Design the panel of a folding book stand, 2,000 a year, for heated homes at 35 to 65% humidity. It carries a 3 kg book on its face and leans back at 56 to 70° to the table, on which its bottom edge must stand.

Measure from the lower ends of two rails on its back. These are 148 mm long, 16 mm wide and 21 mm high, centred 49.5 mm either side of the middle, with outer corners of 10 mm radius that must clear the table. Each has pilots for 3.5 × 30 countersunk screws at 18 and 88 mm. A frame folded on the back reaches 229 mm up. Another, pivoted 10 mm up and 10.5 mm off the back, swings out until it bears on the bottom edge; a hand may force it with 100 N at 128 mm from its pivot. A 322 × 12 mm ledge, centred 2 mm up, is glued to the face over 6 mm dowels at 0 and ±135 mm, 8 mm deep. The carton is 370 × 280 mm inside.

The bottom edge settles the shape. If it ended square, 8 mm below the rails, their round ends would reach about 1 mm lower than the board at 56°. So it runs on 9 mm at 45° to a blunt toe, which touches the table across the full width.

The panel is edge-glued pine, 330 × 249 × 12 mm, with its grain along the width to match the ledge. The top edge lies 3 mm beyond the folded frame. A router cuts it from both sides with stock cutters; the top corners have 12 mm radius and the edges of both faces 3 mm, except the back's bottom edge.

The rails cross the grain, so they get screws without glue, in 4 mm holes that leave 0.25 mm around each screw for swelling. Countersinks of 7.4 mm let the heads sit below the face. The dowel holes are 8.5 mm deep, with 0.5 mm for glue, and keep 3.5 mm of wood at the back.

The model, in FreeCAD:

```python
"""Board. Origin: the middle of the back's bottom edge, 8 mm below the rails' lower ends. y runs down the board, z off its back."""

import FreeCAD as App
import Part
from FreeCAD import Vector

BOARD_W, BOARD_H, BOARD_T = 330, 240, 12
CORNER_R = 12
EDGE_R = 3  # the other edges of the wood are broken by sanding
TOE = BOARD_T - EDGE_R
LEDGE_T = 12
LEDGE_INSET = 4
LEDGE_AT = LEDGE_INSET + LEDGE_T / 2
DOWEL_XS = (-135, 0, 135)
DOWEL_HOLE, DOWEL_IN_BOARD = 6.1, 8
GLUE_ROOM = 0.5  # under the dowels
PLY = 8  # the rails' plywood, set to each batch as measured: the screw holes follow it
SIDE_GAP = 0.5  # between a rail and an arm
RAIL_INSET = 8  # far enough up for the board's toe, not the rails' ends, to stand on the table
SCREW_AT = (18, 88)  # the lower one close to the foot's pin, so that its open stop can't split the board
SCREW_HOLE, SCREW_SINK_D = 4, 7.4
FOOT_W = 82
RAIL_X = FOOT_W / 2 + SIDE_GAP + PLY
SCREWS = [(x, -RAIL_INSET - at) for x in (-RAIL_X, RAIL_X) for at in SCREW_AT]

board = Part.makeBox(BOARD_W, BOARD_H + TOE, BOARD_T, Vector(-BOARD_W / 2, -BOARD_H, -BOARD_T))
corners = [
    e for e in board.Edges
    if abs(e.CenterOfMass.z + BOARD_T / 2) < 0.1 and e.CenterOfMass.y < -BOARD_H + 0.1
]
board = board.makeFillet(CORNER_R, corners)

# all round the front, and round the back except along the toe
front = [e for e in board.Edges if e.CenterOfMass.z < -BOARD_T + 0.1]
back = [e for e in board.Edges if e.CenterOfMass.z > -0.1 and e.CenterOfMass.y < TOE - 0.1]
board = board.makeFillet(EDGE_R, front + back)

x0 = -BOARD_W / 2
profile = Part.makePolygon([
    Vector(x0, 0, 0),
    Vector(x0, TOE, -TOE),
    Vector(x0, TOE, 0),
    Vector(x0, 0, 0),
])
bevel = Part.Face(profile).extrude(Vector(BOARD_W, 0, 0))
board = board.cut(bevel)

holes = []
for x, y in SCREWS:
    at = Vector(x, y, -BOARD_T)
    holes.append(Part.makeCylinder(SCREW_HOLE / 2, BOARD_T, at))
    holes.append(Part.makeCone(SCREW_SINK_D / 2, 0, SCREW_SINK_D / 2, at))
for x in DOWEL_XS:
    at = Vector(x, -LEDGE_AT, -BOARD_T)
    holes.append(Part.makeCylinder(DOWEL_HOLE / 2, DOWEL_IN_BOARD + GLUE_ROOM, at))
board = board.cut(holes)

result = board
Part.show(result)
```
